This fixed left panel of a V-tail carries a hinged control surface and its servo. Measure outboard from the root face and aft from the root's leading edge. The root is 149 mm long and 15 mm thick, glued to the fuselage. Two 4 mm spars, carbon tubes with a 2.5 mm bore, enter at 41 and 110 mm aft, swept 7°, and run 146 and 92 mm out. Air loads the panel with 9 N, about 108 mm out. The control surface starts 6 mm out and swings 35° each way on a 2 mm rod, 124 mm aft there and swept 4.6°; its nose radius shrinks from 3.3 to 2.9 mm. The servo, 22.5 × 12 mm and 32 mm over its lugs, drives a horn 40 mm out, from a shaft 43 mm ahead of the hinge. Its lead plugs into the fuselage through the root face, 86 mm aft and 1 mm below the middle plane; the plug is 8 × 2.6 mm. A removable tip meets the panel 180.5 mm out, on a key of 24 × 8 × 3.5 mm, 87 mm aft. Expect sun and knocks; 60 a year.

Nine newtons at 108 mm make 0.97 N m. The two spars take that at about 90 MPa, so the shell can be a 0.8 mm skin of ASA, printed standing on its root. Each spar has a web and a six-sided sleeve.

The servo is the awkward guest: it is 12 mm thick in a panel that is little thicker. It lies flat, 2 mm below the middle plane, in a pocket open to the underside. A pad stands proud of the lower skin round the pocket, and gives a cover a flat seat with two inserts. The solid walls round the pocket grow from the root and close in a gable.

The control surface's nose lies in a tapered hollow with 0.45 mm of clearance. Its rod has a reamed seat of 2.03 mm near the root.

At the outer end a solid block holds half of the tip's key. One small screw from below secures it, so the tip comes off and the hinge rod can be drawn out.

CAD program (CadQuery, mm):

```python
"""Left tail panel.

x runs outboard from the fuselage's centreline, y aft, and z up from the panel's middle plane.
The root face lies at x = 46, and the root's leading edge at y = 429.
The servo's places count from its horn on the hinge, and the pocket's outline from the servo's shaft.
"""

import math
import cadquery as cq

SKIN = 0.8  # two beads; all skins and webs
GLUE_PLAY = 0.2  # on the diameter of a carbon tube or rod that is glued or pushed into its seat
SLIDE_PLAY = 0.3  # on the diameter of a tube or rod that slides or turns
EDGE = 1.0  # thickness of trailing edges
INSERT_D = 4
INSERT_HOLE = 6
LEAD_IN = 0.3
HINGE_ROD_D = 2
COVE_GAP = 0.6
END_GAP = 0.6
HINGE_REAM = 2.03
TAIL_ROOT = 46
TAIL_TIP = 226.5  # seam at the ruddervator's outer end, to print without support
TAIL = [(46, 429, 578, 10), (120, 453, 585, 9.3), (200, 479, 592, 8.5), (245, 497, 595, 8), (269, 511, 590, 8), (283, 527, 583, 7.5), (290.5, 543, 575, 6), (293, 553, 568, 4)]
RUDDER_X, RUDDER_Y, RUDDER_SWEEP, RUDDER_R, RUDDER_ROD_LONG = 52, 553, 4.6, (3.3, 2.9), 193
TAIL_SPAR_D, TAIL_SPARS, TAIL_SPAR_X, TAIL_SPAR_SWEEP = 4, [(470, 175), (539, 120)], 18, 7  # y at the root, length
RUDDER_ROD_X = 46.3
KEY, KEY_Y, KEY_SCREW_X, KEY_SEAT = (24, 8, 3.5), 516, -6, -3.9  # glued in the tip, and screwed in the panel from below
KEY_SCREW = (2.2, 6.5, 4.2)
BAY_LINES, BAY_LINE_END = (490, 525), 86  # the servo bay's walls show as two short seams on top
RUDDER_HORN_X = 86
SHAFT_Y = -43
SHAFT_Z = -2
SERVO = (24, 22.5, 12)
SERVO_BASE = -31.5
SEAT_Z = SHAFT_Z - SERVO[2] / 2
POCKET = [(-39.5, 10.6), (-27, 10.6), (-22.4, 6), (-14.3, 6), (-14.3, 10.6), (-1, 10.6), (5.5, 4.5), (5.5, -5), (-11.3, -22), (-14.3, -22), (-14.3, -17.3), (-39.5, -17.3)]
COVER_X = (-41, 7.5)
COVER_Y = (-75.5, -22.5)
COVER_SCREWS = [(-18, -70.5), (-18, -27.5)]
LEAD_AT = (-37.4, -1)
LEAD_WINDOW = (9.6, 4.6)


def fair(rows, at):
    """The row at that place, on curves that pass through the given rows and never overshoot them."""
    k = min(max(sum(row[0] <= at for row in rows) - 1, 0), len(rows) - 2)
    step = rows[k + 1][0] - rows[k][0]
    t, out = (at - rows[k][0]) / step, []
    for column in range(1, len(rows[0])):
        rates = [(b[column] - a[column]) / (b[0] - a[0]) for a, b in zip(rows, rows[1:])]
        slopes = [rates[0], *(2 * p * q / (p + q) if p * q > 0 else 0 for p, q in zip(rates, rates[1:])), rates[-1]]
        out.append((1 + 2 * t) * (1 - t) ** 2 * rows[k][column] + t * t * (3 - 2 * t) * rows[k + 1][column]
                   + step * t * (1 - t) * ((1 - t) * slopes[k] - t * slopes[k + 1]))
    return out


def steps(start, end, count):
    return [start + (end - start) * k / count for k in range(count + 1)]


def tan(degrees):
    return math.tan(math.radians(degrees))


def block(x=(-1000, 1000), y=(-1000, 1000), z=(-200, 400), plane="XY"):
    return (
        cq.Workplane(plane)
        .transformed(offset=(x[0], y[0], z[0]))
        .box(x[1] - x[0], y[1] - y[0], z[1] - z[0], centered=False)
    )


def bar(start, end, diameter):
    way = cq.Vector(end) - cq.Vector(start)
    return cq.Solid.makeCylinder(diameter / 2, way.Length, cq.Vector(start), way)


def hex_bar(start, end, flats, corner=(0, 0, 1)):
    """Six-sided, with an edge toward corner."""
    way = end - start
    return cq.Workplane(cq.Plane(start, corner, way)).polygon(6, 2 * flats / math.sqrt(3)).extrude(way.Length)


def hinge_way(start, way, long, land):
    """A hinge rod's way: printed wide, but for the land (mouth and end along it), which is reamed; its mouth has a lead-in."""
    wide, fit = (HINGE_ROD_D + SLIDE_PLAY) / 2, HINGE_REAM / 2
    mouth, end = land
    step = math.copysign(LEAD_IN, end - mouth)
    profile = [(-2, wide), (long, wide)]
    profile += [(mouth - 2 * step, wide), (mouth - step, fit + 2 * LEAD_IN), (mouth + step, fit), (end, fit), (end + step, wide)]
    return (
        cq.Workplane(cq.Plane(start, way, (0, 0, 1)))
        .polyline([(-2, 0), *sorted(profile), (long, 0)])
        .close()
        .revolve(360, (0, 0), (1, 0))
    )


def upright(points, z, plane="XY"):
    """An outline of x, y points, drawn out along z."""
    return cq.Workplane(plane).workplane(offset=z[0]).polyline(points).close().extrude(z[1] - z[0])


def web(start, end, thickness=SKIN):
    """An upright wall between two x, y points."""
    start, end = cq.Vector(start), cq.Vector(end)
    way = end - start
    return cq.Workplane(cq.Plane(start, way, (0, 0, 1))).box(way.Length, thickness, 100, centered=(False, True, True))


def depth(u, chord, thick):
    """Half the thickness of a NACA four-digit section at the share u of its chord."""
    full = thick / 100 * chord
    base = 5 * (0.2969 * math.sqrt(u) - 0.126 * u - 0.3516 * u**2 + 0.2843 * u**3 - 0.1036 * u**4)
    return full * base + EDGE / 2 * u


def tail_section(x, inset=0.0):
    """The outline of the tail at x. With inset: the room inside, whose nose is a gable."""
    lead, trail, thick = fair(TAIL, x)
    chord = trail - lead

    def surface(angle, side):
        u = (1 - math.cos(angle)) / 2
        return cq.Vector(lead + u * chord, side * depth(u, chord, thick), 0)

    def point(angle, side):
        here = surface(angle, side)
        if inset:
            along = (surface(angle + 0.001, side) - surface(angle - 0.001, side)).normalized()
            here = here + cq.Vector(along.y, -along.x, 0) * (inset * side)
        return here

    plane = cq.Workplane("YZ", origin=(x, 0, 0))
    if not inset:
        angles = steps(0, math.pi, 16)
        points = [point(a, 1) for a in reversed(angles)] + [point(a, -1) for a in angles[1:]]
        return plane.spline(points, parameters=list(range(len(points)))).close().val()
    last = next(a for a in steps(3.1, 1, 420) if point(a, 1).y - point(a, -1).y > 0.8)
    upper, lower = ([point(a, side) for a in steps(0.42, last, 12)] for side in (1, -1))
    apex = (upper[0] + lower[0]) * 0.5 - cq.Vector(0.6 * (upper[0].y - lower[0].y), 0, 0)
    return (
        plane.moveTo(apex.x, apex.y)
        .lineTo(upper[0].x, upper[0].y)
        .spline(upper, parameters=list(range(len(upper))))
        .lineTo(lower[-1].x, lower[-1].y)
        .spline(lower[::-1], parameters=list(range(len(lower))))
        .close()
        .val()
    )


PANEL_LAND = (RUDDER_X - END_GAP, TAIL_ROOT - 0.5)


def rudder_hinge(x):
    return cq.Vector(x, RUDDER_Y + (x - RUDDER_X) * tan(RUDDER_SWEEP), 0)


def tail_spar(y, x):
    return cq.Vector(x, y + (x - TAIL_ROOT) * tan(TAIL_SPAR_SWEEP), 0)


def rudder_drive():
    return cq.Plane(rudder_hinge(RUDDER_HORN_X), (1, tan(RUDDER_SWEEP), 0), (0, 0, 1))


def key_frame():
    """In the middle of the tail tip's key, which lies along the hinge."""
    return cq.Plane((TAIL_TIP, KEY_Y, 0), (1, tan(RUDDER_SWEEP), 0), (0, 0, 1))


def bay_pad():
    return block((-60, COVER_X[1]), COVER_Y, (SEAT_Z, SEAT_Z + 4.8), rudder_drive())


def bay_walls():
    """What stays solid round a servo's pocket: it grows from the printer's bed and closes in a gable."""
    front, rear = min(y for _, y in POCKET) - 1.2, max(y for _, y in POCKET) + 1.2
    outline = [(-60, rear), (-0.5, rear), (6.7, 5), (6.7, -5.5), (-10.8, front), (-60, front)]
    walls = upright([(x, y + SHAFT_Y) for x, y in outline], (SEAT_Z - 1, SEAT_Z + SERVO[2] + 1.1), rudder_drive())
    for x, y in COVER_SCREWS:
        walls = walls.union(block((-60, x + 4.2), (y - 4.6, y + 4.6), (SEAT_Z - 1, SEAT_Z + INSERT_HOLE + 1), rudder_drive()))
    return walls


def bay_cuts():
    (y, z), (wide, high) = LEAD_AT, LEAD_WINDOW
    pocket = upright([(px, py + SHAFT_Y) for px, py in POCKET], (SEAT_Z - 3, SEAT_Z + SERVO[2] + 0.1), rudder_drive())
    window = block((-60, SERVO_BASE), (y - wide / 2, y + wide / 2), (z - high / 2, z + high / 2), rudder_drive())
    inserts = [
        cq.Workplane(rudder_drive()).transformed(offset=(sx, sy, SEAT_Z - 1)).circle(INSERT_D / 2).extrude(INSERT_HOLE + 1)
        for sx, sy in COVER_SCREWS
    ]
    return [pocket, window, *inserts]


def rudder_radius(x):
    return RUDDER_R[0] + (RUDDER_R[1] - RUDDER_R[0]) * (x - RUDDER_X) / (TAIL_TIP - RUDDER_X)


def rudder_rod_bore(land):
    start, way = rudder_hinge(RUDDER_ROD_X), (rudder_hinge(1) - rudder_hinge(0)).normalized()
    return hinge_way(start, way, RUDDER_ROD_LONG + 0.3, [(rudder_hinge(x) - start).dot(way) for x in land])


def key_pocket():
    long, wide, thick = KEY
    return cq.Workplane(key_frame()).box(long + 0.6, wide + GLUE_PLAY, thick + GLUE_PLAY)


def key_block():
    """What stays solid round the key; it grows from a web."""
    reach, half = KEY[0] / 2 + 2, KEY[1] / 2 + 2.4
    return upright([(TAIL_TIP + x, KEY_Y + y) for x, y in ((-reach - 8, 0), (-reach, -half), (reach, -half), (reach, half), (-reach, half))], (-9, 9))


def behind_hinge(ahead, x):
    """All that lies aft of a line so far ahead of the ruddervator's hinge."""
    return upright([(x[0], rudder_hinge(x[0]).y - ahead), (x[1], rudder_hinge(x[1]).y - ahead), (x[1], 650), (x[0], 650)], (-20, 20))


def top(x, y):
    """The height of the upper skin."""
    lead, trail, thick = fair(TAIL, x)
    return depth((y - lead) / (trail - lead), trail - lead, thick)


def make_room(stations):
    sections = [tail_section(x, SKIN + 0.03) for x in [TAIL_ROOT + 0.9, *stations[1:-1], TAIL_TIP + 1]]
    room = cq.Workplane(obj=cq.Solid.makeLoft(sections))
    room = room.cut(behind_hinge(RUDDER_R[0] + COVE_GAP + SKIN, (0, 300)))
    for y, long in TAIL_SPARS:
        start, end = tail_spar(y, 0), tail_spar(y, TAIL_SPAR_X + long + 2)
        room = room.cut(web(start, end).union(hex_bar(start, end, TAIL_SPAR_D + GLUE_PLAY + 2 * SKIN)))
    return (
        room.cut(bay_walls())
        .cut(block((0, RUDDER_HORN_X + 9), (BAY_LINES[0] - 4, BAY_LINES[1] + 1.5)))
        .cut(web((RUDDER_HORN_X, KEY_Y), (300, KEY_Y)))
        .cut(key_block())
    )


def make_left_tail_panel():
    stations = steps(TAIL_ROOT, TAIL_TIP, 4)
    panel = (
        cq.Workplane(obj=cq.Solid.makeLoft([tail_section(x) for x in stations]))
        .union(bay_pad().intersect(block((TAIL_ROOT, TAIL_TIP))))
        .cut(make_room(stations))
        .cut(behind_hinge(2, (RUDDER_X - END_GAP, 300)))
    )
    start, end = rudder_hinge(RUDDER_X - 3), rudder_hinge(TAIL_TIP + 3)
    hollow = cq.Solid.makeCone(rudder_radius(start.x) + 0.45, rudder_radius(end.x) + 0.45, (end - start).Length, start, end - start)
    panel = panel.cut(cq.Workplane(obj=hollow).intersect(block((RUDDER_X - END_GAP, 300))))
    for y, long in TAIL_SPARS:
        panel = panel.cut(hex_bar(tail_spar(y, 0), tail_spar(y, TAIL_SPAR_X + long), TAIL_SPAR_D + GLUE_PLAY))
    panel = panel.cut(rudder_rod_bore(PANEL_LAND)).cut(key_pocket())
    shank, long, head = KEY_SCREW
    for seat, diameter in ((KEY_SEAT + long + 0.6, shank + 0.2), (KEY_SEAT, head + 0.6)):
        panel = panel.cut(cq.Workplane(key_frame()).transformed(offset=(KEY_SCREW_X, 0, -9)).circle(diameter / 2).extrude(seat + 9))
    for tool in bay_cuts():
        panel = panel.cut(tool.intersect(block((0, RUDDER_HORN_X + 8.5))))  # the pocket's roof is level on the printer
    for y in BAY_LINES:
        panel = panel.cut(bar((TAIL_ROOT + 2, y - 1.4, top(TAIL_ROOT + 2, y) + 0.2), (BAY_LINE_END, y - 0.1, top(BAY_LINE_END, y) + 0.2), 1))
    return panel


result = make_left_tail_panel()
```
